- Brings the light of two LEDs behind a port to the front panel.
- Datum: x from the cage's front face (rearward negative), y from the port's middle, z from the board.
- LEDs: x -58.6, y ±3.1, up to 1.5 tall.
- Panel holes: 2.4 across, y ±3.1, z 13.55, starting about 1 ahead of the datum.
- On the way: lanes between heat-sink pins, y 1.75 to 4.35 on each side. A spring below them rises to z 12.7.
- Rear wall: x -53.1 to -53.35, with holes of 1.9 at y ±6.9, z 7.5.
- Front posts: x -0.4 to -2, inner faces y ±4.4, with grooves to y ±5.2, z 12.7 to 13.7.
- Overall depth behind the datum: 67 at most.
- Air: -55 to 105 °C. It is fitted last, by hand.
- Yearly need: 300,000.

Clear plastic is the cheap way round a corner, and at 105 °C acrylic is too soft, so I mould it in polycarbonate, in a polished tool. Both pipes of a port are one piece, which halves the handling.

Each foot, 3.4 x 2.4 mm, stands 0.25 mm above the tallest LED. The pipe turns forward in a wide bend, 6 mm outside and 3.2 mm inside, where total reflection should guide the light. Then it runs 1.7 mm high through its lane, at most 1.92 mm wide. The tip is round, 1.6 mm, and reaches 2.8 mm ahead of the datum, into the panel's hole.

The outside radius is set by the light. Polycarbonate reflects totally only above 39°. Light going straight up from the LED's middle passes 4.24 mm behind the centre of the 6 mm bend, and 4.24 / 6 is the sine of 45°, so it stays in. A 4 mm bend would be met at only 35° (2.27 / 4), and most of that light would escape.

A yoke behind the cage carries two arms with barbed pegs. The arms are pinched together, pushed into the wall's holes, and spring out so that each barb catches by 0.4 mm. In front, ribs lie in the posts' grooves and can slide, since the plastic grows about 0.2 mm more than the cage when hot. The gate sits on a thick bridge between the pipes, away from the optical faces.

The part in FreeCAD (millimetres):

```python
"""Light pipe. Two pipes, tied in front, on a yoke whose barbed pegs snap into the rear wall."""

import FreeCAD as App
import Part
from FreeCAD import Vector

T = 0.25
LATCH_TIP = -12.8
STOP_X = LATCH_TIP - 29.9
REAR_IN = STOP_X - 10.4
REAR_OUT = REAR_IN - T
PLAY = 0.2
HAIR = 0.05
POST_FRONT = -0.4
CLIP_TOP = 12.1
PIPE_Y, PIPE_BACK, PIPE_TIP, PIPE_FOOT, PIPE_TOP = 3.1, -60.37, 2.8, 1.75, 14.4
FOOT_L, FOOT_W, FOOT_DRAFT, ROD_W, TIP_D = 3.6, 2.6, 0.1, 1.7, 1.6
OUTER_R, INNER_R, BLEND = 6, 3.2, 0.4  # a tighter bend outside would let the LED's light escape
PIPE_UNDER = CLIP_TOP + 0.6  # room for the spring below to rise
PIPE_Z = (PIPE_UNDER + PIPE_TOP) / 2
TIE_X, TIE_L = -3.8, 1.2
RIB_Y, RIB_H = 5, 0.7
YOKE_X, YOKE_H, ARM_T = -58.5, 2.4, 1.2
BRIDGE_L, GATE_PAD_W = 2.4, 1.6  # the yoke between the pipes
PEG_Y, PEG_Z, PEG_HOLE = 6.9, 7.5, 1.9
PEG_D, BARB_D, BARB_TIP, BARB_L, BARB = 1.1, 1.6, 0.5, 1.1, 0.4


def about(middle, width):
    return middle - width / 2, middle + width / 2


def box_between(xs, ys, zs):
    return Part.makeBox(xs[1] - xs[0], ys[1] - ys[0], zs[1] - zs[0], Vector(xs[0], ys[0], zs[0]))


def prism(points, along):
    return Part.Face(Part.makePolygon(points + points[:1])).extrude(along)


def pipe_underside():
    """Corners of a pipe's underside, from the yoke to the front posts."""
    return [(PIPE_BACK + FOOT_L, PEG_Z), (PIPE_BACK + FOOT_L + FOOT_DRAFT, PIPE_UNDER), (POST_FRONT, PIPE_UNDER)]


def edge_at(shape, x, y, z):
    return min(shape.Edges, key=lambda edge: edge.CenterOfMass.distanceToPoint(Vector(x, y, z)))


arm_y = PEG_Y + (PEG_HOLE - PEG_D) / 2 - HAIR
flank = [(FOOT_W / 2 - FOOT_DRAFT, PIPE_FOOT), (FOOT_W / 2, PEG_Z), (ROD_W / 2, PIPE_TOP)]

# One pipe: its side outline, its drafted flanks and its round tip
outline = [
    (PIPE_BACK, PEG_Z),
    (PIPE_BACK + FOOT_DRAFT, PIPE_TOP),
    (POST_FRONT, PIPE_TOP),
    *reversed(pipe_underside()),
    (PIPE_BACK + FOOT_L - FOOT_DRAFT, PIPE_FOOT),
    (PIPE_BACK + FOOT_DRAFT, PIPE_FOOT),
]
flanks = prism(
    [Vector(0, PIPE_Y + y, z) for y, z in flank + [(-y, z) for y, z in reversed(flank)]],
    Vector(PIPE_BACK, 0, 0),
)
tip = Part.makeCylinder(TIP_D / 2, PIPE_TIP - POST_FRONT, Vector(POST_FRONT, PIPE_Y, PIPE_Z), Vector(1, 0, 0))
pipe = prism([Vector(x, 0, z) for x, z in outline], Vector(0, 2 * PIPE_Y, 0))
pipe = pipe.makeFillet(OUTER_R, [edge_at(pipe, PIPE_BACK + FOOT_DRAFT, PIPE_Y, PIPE_TOP)])
pipe = pipe.makeFillet(INNER_R, [edge_at(pipe, PIPE_BACK + FOOT_L + FOOT_DRAFT, PIPE_Y, PIPE_UNDER)])
pipe = pipe.common(flanks).fuse(tip)

# Tie, and the rib that slides into the front post's groove
pipe = pipe.fuse(box_between(about(TIE_X, TIE_L), (0, RIB_Y), (PIPE_UNDER, PIPE_TOP - BLEND)))
pipe = pipe.fuse(box_between((TIE_X, POST_FRONT), (PIPE_Y, RIB_Y), (PIPE_UNDER, PIPE_UNDER + RIB_H)))

# Yoke, arm and peg; the arm is pinched inward for the barb to pass
yoke_z = about(PEG_Z, YOKE_H)
yoke = box_between((YOKE_X, YOKE_X + ARM_T), (0, arm_y), yoke_z)
yoke = yoke.fuse(box_between((YOKE_X, REAR_OUT), about(arm_y, ARM_T), yoke_z)).removeSplitter()
yoke = yoke.makeFillet(
    BLEND,
    [
        edge_at(yoke, YOKE_X, arm_y + ARM_T / 2, PEG_Z),
        edge_at(yoke, YOKE_X + ARM_T, arm_y - ARM_T / 2, PEG_Z),
    ],
)
# Between the pipes a thick bridge, with a pad for the gate, feeds both alike
yoke = yoke.fuse(box_between(about(YOKE_X + ARM_T / 2 - BLEND, BRIDGE_L), (0, PIPE_Y), yoke_z))
yoke = yoke.fuse(box_between((PIPE_BACK, YOKE_X), (0, GATE_PAD_W / 2), yoke_z))
peg = Part.makeCylinder(PEG_D / 2, T + PLAY, Vector(REAR_OUT, arm_y, PEG_Z), Vector(1, 0, 0))
barb = Part.makeCone(
    BARB_D / 2,
    BARB_TIP / 2,
    BARB_L,
    Vector(REAR_IN + PLAY, PEG_Y + BARB + (PEG_HOLE - BARB_D) / 2, PEG_Z),
    Vector(1, 0, 0),
)
pipe = pipe.fuse(yoke).fuse(peg).fuse(barb).removeSplitter()

result = pipe.fuse(pipe.mirror(Vector(0, 0, 0), Vector(0, 1, 0))).removeSplitter()
Part.show(result)
```
